Oil enters a hand pump's cylinder from above through this part, which houses a ball valve. Datum: the sealing face on the cylinder's crown, heights upward.
- Port: M10 x 1, threaded 8.5 mm deep, hole 10 mm deep; copper washer 10 x 14 x 1 mm.
- On top: banjo bolt M8 x 1 reaching 7 mm in. Its washers, eye and head add 15 mm above this part. A strainer hangs 35.5 mm up.
- Ball 5 mm, opening downward. Its spring stands on a retainer, 10.5 mm below the seat's edge.
- Retainer: square, 3 mm long, 6.03 mm over its corners, flush with the lower end.
- Fitted with a 16 mm socket from above, at 10 N m.
- 22 bar from below when shut; mineral oil.
- 10,000 a year.

The ball opens downward, so it has to go in from below, through the stud. The stud is 8 mm long and has a 6 mm bore for ball, spring and retainer. At the thread relief the wall is (8.6 − 6) / 2 = 1.3 mm. Tightening at 10 N m pulls with about 5 kN, or 5,000 / 30 = 170 MPa, which hard-drawn brass bears.

The bore ends in the drill's cone, where a reamed 3.5 mm hole leaves a sharp edge. The ball seals on that edge.

The hexagon is 15.9 mm bar stock, which fits the 16 mm socket and covers the washer. It is 17.5 mm high: the valve bore comes up from below, the hole for the M8 thread goes 10 mm down from above, and 2 mm of metal remains between them round the seat hole. With its washer the part ends 18.5 mm up, so the bolt stays 2 mm below the strainer.

Free-cutting brass suits turning and leaves a clean seat edge.

The model, in build123d:

```python
"""Inlet valve body. The ball seats on the edge of a reamed hole, in the drill's cone.

Z points up from the hexagon's underside, which lies on the washer, 1 mm above the brief's datum.
"""

from math import radians, sqrt, tan
from build123d import *

PORT_D = 10
DRILL_TIP = 118
SEAT_D = 3.5
VALVE_BORE = 6
VALVE_CORE = 5.8
VALVE_ROOM = 10.5  # from the spring's foot to the seat's edge
RETAINER_T = 3
INLET_HEX, INLET_HEX_H, STUD_L, THREAD_RELIEF = 5 / 8 * IN, 17.5, 8, 2  # for a 16 mm socket
BANJO_D = 8
BANJO_PITCH = 1
BANJO_HOLE_L = 10
BANJO_THREAD_L = 8.5


def slope(angle):
    return tan(radians(angle))


SEAT_SLOPE = slope(90 - DRILL_TIP / 2)
INLET_BORE_L = RETAINER_T + VALVE_ROOM - (VALVE_CORE - SEAT_D) / 2 * SEAT_SLOPE
UP = (Align.CENTER, Align.CENTER, Align.MIN)


def profile(corners, plane=Plane.XZ):
    """A face through corners (u, v) or (u, v, corner radius)."""
    with BuildSketch() as sketch:
        with BuildLine():
            Polyline([c[:2] for c in corners], close=True)
        make_face()
        for c in corners:
            if len(c) == 3 and c[2]:
                fillet(sketch.vertices().sort_by_distance(c[:2])[0], c[2])
    face = sketch.face()
    return plane.from_local_coords(face if face.normal_at().Z > 0 else -face)


def drilled(d, depth, thread_d=0, thread_l=0, tip=DRILL_TIP):
    """A blind hole down from z = 0, with its thread at the major diameter."""
    mouth = [(thread_d / 2, 0), (thread_d / 2, -thread_l), (d / 2, -thread_l)] if thread_d else [(d / 2, 0)]
    with BuildPart() as hole:
        revolve(profile([(0, 0), *mouth, (d / 2, -depth), (0, -depth - d / 2 * slope(90 - tip / 2))]), Axis.Z)
    return hole.part


def make_ring(outer, inner, length):
    with BuildPart() as ring:
        with BuildSketch():
            Circle(outer / 2)
            Circle(inner / 2, mode=Mode.SUBTRACT)
        extrude(amount=length)
    return ring.part


def hex_screw(af, head, d, length, neck=(0, THREAD_RELIEF)):
    """A turned hexagon on z = 0 with a fine-pitch stud below it, relieved between the two depths of neck."""
    corner = af / sqrt(3)
    with BuildPart() as screw:
        with BuildSketch():
            RegularPolygon(af / 2, 6, major_radius=False)
        extrude(amount=head)
        revolve(profile([(af / 2 - 0.3, head), (corner + 0.1, head), (corner + 0.1, head - (corner - af / 2 + 0.4) * slope(30))]), Axis.Z, mode=Mode.SUBTRACT)
        revolve(profile([(0, 0), (d / 2, 0), (d / 2, 0.6 - length), (d / 2 - 0.6, -length), (0, -length)]), Axis.Z)
        with Locations((0, 0, -neck[1])):
            add(make_ring(d + 1, d - 1.4, neck[1] - neck[0]), mode=Mode.SUBTRACT)
    return screw.part


with BuildPart() as body:
    add(hex_screw(INLET_HEX, INLET_HEX_H, PORT_D, STUD_L))
    with Locations(Pos(0, 0, -STUD_L) * Rot(180, 0, 0)):
        add(drilled(VALVE_CORE, INLET_BORE_L, VALVE_BORE, INLET_BORE_L - 0.6), mode=Mode.SUBTRACT)
    with Locations((0, 0, INLET_HEX_H)):
        add(drilled(BANJO_D - BANJO_PITCH, BANJO_HOLE_L, BANJO_D, BANJO_THREAD_L, tip=180), mode=Mode.SUBTRACT)
    Cylinder(SEAT_D / 2, INLET_HEX_H, align=UP, mode=Mode.SUBTRACT)

result = body.part
```
